- Closes a spring collet on a 6 mm shank, and pulls the collet out of its self-holding 8° seat when unscrewed.
- Datum: the spindle's front end. The spindle carries an M19 × 1 thread, 13 long, from there back.
- The collet (ISO 15488 size 16) stands 10 mm proud of the datum on a 6 mm shank. On thinner shanks it goes 3 mm further in, and the nut with it.
- Collet head: 16.6 diameter, 4.6 long, with a front cone of 30° a side over 3.8 mm. A groove of 13.8 diameter follows, up to 7.3 from the front.
- Fitters swap collets by hand, without tools.
- Tightened to 20 Nm with an open spanner; turns at 5,200 rpm in grinding dust and mist.
- 400 a year.

Collets are pushed in by thumb, so the nut needs a catch that a tilted collet can pass. I bore a lip behind the head recess at the head's own 16.6 mm, but 0.55 mm off centre. On one side it stands 0.55 mm behind the head and pulls it out; on the other the head slips by.

The nut is 23 mm in diameter and 18 mm long, turned from 42CrMo4 with cone and thread in one chucking, so they run true. It is hardened to 35 HRC and blackened, which only slows rust in the mist, but the nut is easily replaced.

Two flats 20 mm across cover the first 7 mm. The wall under them is 1 mm. The thread relief measures 19.4 mm and would leave only 0.3 mm there, so a short ramp puts it behind the flats. The wall is thinnest aslant, from the inside corner where the flats end to this ramp: 0.7 mm. The ramp also gives the spindle its 3 mm of extra travel. The off-centre lip faces a round side, where the wall is thick.

CAD program (OpenSCAD, mm):

```openscad
// Collet nut. z runs to the rear from the nut's front face; on a 6 mm shank the spindle's front end lies at NOSE_AT.

$fn = 96;
EPS = 0.01;

EDGE = 0.3;  // broken edge
FINE_PITCH = 1;  // of the M19 x 1 thread
THREAD_RELIEF_W = 2;
THREAD_RELIEF_OVER = 0.4;
FINE_GROOVE_DEPTH = 0.3;  // a 90 degree vee where spanner flats end
FINE_GROOVE_FLOOR = 0.1;
COLLET_HEAD_D = 16.6;
COLLET_HEAD_ANGLE = 30;
COLLET_CONE_L = 3.8;
NOSE_THREAD_D = 19;  // M19 x 1
NUT_D = 23;
NUT_L = 18;
NUT_AF = 20;
NUT_FLATS_L = 7;
NUT_FACE_D = 19;
NUT_BEVEL_L = 1.3;
NUT_REAR_CHAMFER = 0.8;
NUT_MOUTH_D = 12.8;
NUT_RECESS_D = 17.2;
NUT_LIP_FROM = 5;  // draws the collet out
NUT_LIP_TO = 6.3;
NUT_LIP_BORE = COLLET_HEAD_D;  // bored off centre, so that a thumb tilts the collet in and out
NUT_LIP_OFFSET = 0.55;
NUT_DRAW = 3;  // room for the nut to go on and close the collet from 6 to 5.2
NOSE_AT = 10;

NUT_MOUTH_L = COLLET_CONE_L - (COLLET_HEAD_D - NUT_MOUTH_D) / 2 / tan(COLLET_HEAD_ANGLE);
NUT_CORE_D = NOSE_THREAD_D - FINE_PITCH;
NUT_RELIEF_D = NOSE_THREAD_D + THREAD_RELIEF_OVER;
NUT_RAMP_FROM = NOSE_AT - NUT_DRAW;
NUT_RELIEF_FROM = NUT_RAMP_FROM + (NUT_RELIEF_D - NUT_CORE_D) / 2;
NUT_LIP_D = NUT_LIP_BORE - 2 * NUT_LIP_OFFSET;
NUT_LIP_CENTRE = [0, NUT_LIP_OFFSET];  // toward a round side, where the wall is thick

NUT_OUTSIDE = [
    [NUT_D - 2 * NUT_REAR_CHAMFER, NUT_L],
    [NUT_D, NUT_L - NUT_REAR_CHAMFER],
    [NUT_D, NUT_BEVEL_L],
    [NUT_FACE_D, 0]
];
// the cone runs on into the recess, and the lip stands a little into its bore
NUT_CONE = [
    [NUT_MOUTH_D, 0],
    [NUT_MOUTH_D, NUT_MOUTH_L],
    [COLLET_HEAD_D + 2 * EPS * tan(COLLET_HEAD_ANGLE), COLLET_CONE_L + EPS]
];
NUT_LIP = [
    [NUT_LIP_D - 2 * EPS, COLLET_CONE_L + EPS],
    [NUT_LIP_D - 2 * EPS, NUT_LIP_TO - EDGE - EPS],
    [NUT_LIP_D + 2 * EDGE, NUT_LIP_TO],
    [NUT_CORE_D, NUT_LIP_TO]
];
NUT_RAMP = [  // keeps the relief from under the flats
    [NUT_CORE_D, NUT_RAMP_FROM],
    [NUT_RELIEF_D, NUT_RELIEF_FROM]
];
NUT_THREAD = [
    [NUT_RELIEF_D, NUT_RELIEF_FROM + THREAD_RELIEF_W],
    [NOSE_THREAD_D, NUT_RELIEF_FROM + THREAD_RELIEF_W],
    [NOSE_THREAD_D, NUT_L]
];

// Revolves a closed contour of (diameter, z).
module turned(contour) {
    rotate_extrude()
        polygon([for (p = contour) [p[0] / 2, p[1]]]);
}

// The vee round a diameter at z.
module fine_groove(d, z) {
    floor_d = d - 2 * FINE_GROOVE_DEPTH;
    half = FINE_GROOVE_FLOOR / 2;
    turned([
        [floor_d, z - half],
        [floor_d + 2, z - half - 1],
        [floor_d + 2, z + half + 1],
        [floor_d, z + half]
    ]);
}

// What two spanner flats take off the front of a round.
module flats(across, d, length) {
    for (side = [0, 180])
        rotate([0, 0, side])
            translate([across / 2, -d / 2 - 1, -1])
                cube([d / 2, d + 2, length + 1]);
}

difference() {
    turned(concat(NUT_CONE, NUT_LIP, NUT_RAMP, NUT_THREAD, NUT_OUTSIDE));

    // recess behind the lip
    translate([0, 0, COLLET_CONE_L])
        cylinder(d = NUT_RECESS_D, h = NUT_LIP_FROM - COLLET_CONE_L);

    // bore of the lip
    translate([NUT_LIP_CENTRE[0], NUT_LIP_CENTRE[1], COLLET_CONE_L])
        cylinder(d = NUT_LIP_BORE, h = NUT_LIP_TO - COLLET_CONE_L + EPS);

    fine_groove(NUT_D, NUT_FLATS_L);
    flats(NUT_AF, NUT_D, NUT_FLATS_L);
}
```
